- Upper seat of a long, thin compression spring inside a hollow rod.
- Datum: rod axis; z 0 where the spring ends (mm).
- Rod bore: 6, stainless steel, with a slot 3.2 wide and 108 long through one side.
- Spring: 5.6 outside, 0.5 wire, so 4.6 inside; force 3.4 to 6.7 N.
- A fixed 3 mm cross pin enters through the slot, passes the axis by 2 and bears on the plug's top at z 10.
- The rod slides about 94 along the plug at each cycle, unlubricated.
- The plug is dropped in from the rod's open end.
- Some powder may get in.
- Required: 40 a year.

The rod slides along this plug at every cycle with no grease, and the force is under 7 N. Acetal turned from rod suits that: it runs dry on stainless steel, and the pin's pressure is small.

The body is 5.7 mm in diameter, 0.15 mm clear of the bore all round, so it drops in freely and a little powder does not jam it. Its 10 mm length keeps it straight as the slot passes, and it is far too wide to enter the 3.2 mm slot.

Below, a pilot 4.3 mm in diameter and 5 mm long enters the spring and keeps its last coils under the body. It does not keep them off the rod: the plug has 0.15 mm of play all round in the bore and the coils 0.15 mm on the pilot, together 0.3 mm, while the spring clears the bore by only 0.2 mm. Below the pilot so long and thin a spring bows against the bore as well, so some rubbing along the slot remains. A 0.5 mm chamfer leads it in. The top is flat for the cross pin, with its edge broken by 0.3 mm.

The model, in CadQuery:

```python
"""Spring plug."""

import cadquery as cq

SPRING_PLUG_D, SPRING_PLUG_L, PILOT_D, PILOT_L = 5.7, 10, 4.3, 5  # the spring's upper seat, under the pin

r, pilot = SPRING_PLUG_D / 2, PILOT_D / 2
# while the pin goes in, a wire through the rod's slot holds it down
plug = (
    cq.Workplane("XY")
    .circle(r)
    .extrude(SPRING_PLUG_L)
    .faces(">Z")
    .chamfer(0.3)
    .union(cq.Workplane("XY").circle(pilot).extrude(-PILOT_L).faces("<Z").chamfer(0.5))
)

result = plug
```
